Every robot has to carry its type, serial number, mass and supply data where an installer can read them, for the life of the machine. Design the blank for that plate; 400 a year.

It goes on the side of the cast-iron connector box at the base. The face is painted, flat and leans 1.5° from upright. The free area is 115 mm long and 85 mm high, and the plate sits in its middle. The box is sealed to IP54, so its wall may not be drilled. The plate carries no load, but it gets wiped down with cleaner and brushed by people passing the base, so nothing should catch a sleeve or start to peel.

Since the wall can't be drilled, the plate has no holes and is glued over its whole back. That asks for a blank that lies flat by itself: 1 mm of 5052 aluminium, laser cut and anodised, which stands up to cleaner without paint.

I make it 108 × 74 mm. That uses most of the free area for text and leaves 3.5 mm at the ends and 5.5 mm above and below for placing it by eye. The corners have a 4 mm radius, because a sharp corner is where a glued plate catches and begins to lift.

The part in CadQuery (millimetres):

```python
"""Rating plate."""

import cadquery as cq

RATING_PLATE = (108, 74, 1)


result = (
    cq.Workplane("XY")
    .box(*RATING_PLATE, centered=(True, True, False))
    .edges("|Z")
    .fillet(4)
)
```
